- Joins main bearing, gear and motor housing in a small robot joint, and passes the load on to the arm.
- Datum: the rear face of the main bearing's outer ring, 50 mm in diameter; heights run towards the motor.
- A thin gear cup, 35.3 mm in diameter and slightly oval as it works, moves inside from 1 to 19.5 mm.
- The gear's toothed ring, 50 mm in diameter, lies from 19.5 to 25.5 mm, and a bearing plate of the same diameter behind it. Both must be centred on the main bearing.
- Six M3 screws on a 44 mm circle clamp plate, ring and bearing together.
- The motor housing's face is at 27.5 mm, 70 mm in diameter. On a 62 mm circle it takes nine M3 screws from the front: six at 30°, 90° and so on, three at 60°, 180° and 300°.
- The next link's rim turns round all this, with a 71 mm bore.
- Loads: 28 N m torque, 22 N m bending.
- 450 a year.

Everything here must share one axis, so the housing is turned, from 6061 bar, and then drilled.

A 50 mm pocket 3 mm deep fits over the bearing. A second, 8 mm deep at the other end, takes the toothed ring and the first 2 mm of the bearing plate. Between them the bore is 38.1 mm, about 1.4 mm clear of the cup all round. The metal left there is 8.5 mm thick and takes the six clamping screws in 3.4 mm holes.

Outside, the body is 55 mm. A flange of 70 mm, 4.5 mm thick, carries the nine screw holes and stays 0.5 mm inside the turning rim. The screw heads sit on its front, just clear of the body.

The weakest section is the wall of 2.5 mm round the toothed ring. There 22 N m of bending gives about 4 MPa and 28 N m of torque about 3 MPa, so aluminium is ample.

The part in CadQuery (millimetres):

```python
"""Gear housing 14. z = 0 is the joint's output face; the brief's datum, the rear face of the bearing's outer ring, is at z = 12.5."""

import math
import cadquery as cq

LEAD = 0.5
CLEAR = {2: 2.4, 2.5: 2.9, 3: 3.4, 4: 4.5}


def circle(diameter, count, first=0):
    return [(diameter / 2 * math.cos(a), diameter / 2 * math.sin(a)) for a in (math.radians(first + 360 * k / count) for k in range(count))]


class Module:
    """A joint module, named by its gear's size. z runs from the output face to the drive board."""

    def __init__(self, gear_d, teeth_d, cup_l, gear_circle, gear_count, gear_screw, out_t, main_w, mount, mount_count, mount_screw):
        self.gear_d, self.teeth_d = gear_d, teeth_d
        self.gear_screw, self.mount_screw = gear_screw, mount_screw
        self.body_d, self.flange_t = gear_d + 5, 4.5
        self.mount_circle = self.body_d + mount_screw[0] + 4
        self.flange_d = self.mount_circle + 2 * mount_screw[0] + 2 * (mount_screw[0] == 3)
        self.main_top = out_t + main_w
        self.cup_z = self.main_top + 1
        self.spline_z = self.cup_z + cup_l
        self.split = mount - 6  # between the flanges of gear housing and motor housing
        self.gear_holes = circle(gear_circle, gear_count)
        self.mount_holes = circle(self.mount_circle, mount_count, 180 / mount_count)
        self.join_holes = circle(self.mount_circle, mount_count // 2, 360 / mount_count)


M14 = Module(gear_d=50, teeth_d=35.56, cup_l=18.5, gear_circle=44, gear_count=6, gear_screw=(3, 35), out_t=3.5, main_w=9,
             mount=46, mount_count=6, mount_screw=(3, 16))


def broken(corners):
    """A turned outline's points (d, z); a third number chamfers that corner."""
    points = []
    for k, (d, z, *size) in enumerate(corners):
        for near in (corners[k - 1], corners[(k + 1) % len(corners)]) if size else ():
            share = size[0] / math.hypot((near[0] - d) / 2, near[1] - z)
            points.append((d + (near[0] - d) * share, z + (near[1] - z) * share))
        points += [] if size else [(d, z)]
    return points


def half_section(corners):
    return cq.Workplane("XZ").polyline([(d / 2, z) for d, z in broken(corners)]).close()


def holes(spots, d, low=-20, high=130):
    """Holes along z, as a tool to cut with."""
    return cq.Workplane("XY", origin=(0, 0, low)).pushPoints(spots).circle(d / 2).extrude(high - low)


def gear_housing_outline(m):
    cup_room, front = m.teeth_d + 2.5, m.main_top - 3
    return [(m.gear_d, front, LEAD), (m.body_d, front, LEAD), (m.body_d, m.split - m.flange_t), (m.flange_d, m.split - m.flange_t, LEAD),
            (m.flange_d, m.split), (m.gear_d, m.split, 0.3), (m.gear_d, m.spline_z), (cup_room, m.spline_z), (cup_room, m.main_top),
            (m.gear_d, m.main_top)]


m = M14

housing = (
    half_section(gear_housing_outline(m))
    .revolve(360, (0, 0, 0), (0, 1, 0))
    .cut(holes(m.gear_holes, CLEAR[m.gear_screw[0]], m.main_top, m.spline_z))
    .cut(holes(m.mount_holes, CLEAR[m.mount_screw[0]]))
    .cut(holes(m.join_holes, CLEAR[3]))
)

result = housing
```
